Please design the plate that joins two bushes in the inner links of a dirt bike's roller chain. The plates work in pairs, one each side of the sprocket teeth, and guide the chain.

Datum: the middle of the link.

- The bushes are 5.64 mm outside, at 6.35 mm each side of the datum. They must not turn or creep in the plate.
- The next plate in line is the same, with its nearest bush 12.70 mm beyond yours. The two must not touch.
- Height is limited to 13 mm and thickness to 2.2 mm. The bushes' length will follow your thickness.

Each plate carries 1,865 N at every turn of the chain, and must hold 8,000 N without breaking. It meets mud, water and oil. We need 23.2 million a year, so no piece can go through a jig on its own.

The eyes decide this plate, because the large bush holes take nearly half of its height. Lobes of 11.7 mm leave 1.0 mm to the next plate. With 5.6 mm holes and 1.8 mm thickness, the eye has (11.7 − 5.6) × 1.8 = 11.0 mm², or 10.9 after the edges are broken. At 8,000 N that is about 740 MPa. C45 hardened to 40 HRC or more holds about 1,250 MPa.

The waist is 7.2 mm, which still has more section than the eyes. Tangent arcs join it to the lobes, so there is no corner to start a crack.

The holes are 0.04 mm smaller than the bushes and grip them. At this volume the plate is blanked from strip, and both holes are shaved together in the same die, which holds their 12.70 mm spacing without a jig. Hardening, tumbling and nickel plating follow. The outer edges are broken by 0.25 mm.

The part in CadQuery (millimetres):

```python
"""Inner plate."""

import cadquery as cq

PITCH = 12.7
PLATE_T = 1.8
PLATE_EDGE = 0.25  # broken by die roll and tumbling
INNER_LOBE, INNER_WAIST = 11.7, 7.2
INNER_HOLE = 5.6  # 0.04 tight on the bush
pitch = PITCH
lobe = INNER_LOBE
waist = INNER_WAIST
hole = INNER_HOLE

r = lobe / 2
blend = ((pitch / 2) ** 2 + (waist / 2) ** 2 - r**2) / (lobe - waist)  # radius of the waist
x, y = pitch / 2 * blend / (blend + r), (waist / 2 + blend) * r / (blend + r)  # where it meets a lobe
plate = (
    cq.Workplane("XY")
    .moveTo(-x, y)
    .threePointArc((0, waist / 2), (x, y))
    .threePointArc((pitch / 2 + r, 0), (x, -y))
    .threePointArc((0, -waist / 2), (-x, -y))
    .threePointArc((-pitch / 2 - r, 0), (-x, y))
    .close()
    .extrude(PLATE_T / 2, both=True)
    .faces("|Z")
    .edges()
    .chamfer(PLATE_EDGE)
    .faces(">Z")
    .workplane(origin=(0, 0, 0))
    .rarray(pitch, 1, 2, 1)
    .hole(hole)
)

result = plate
```
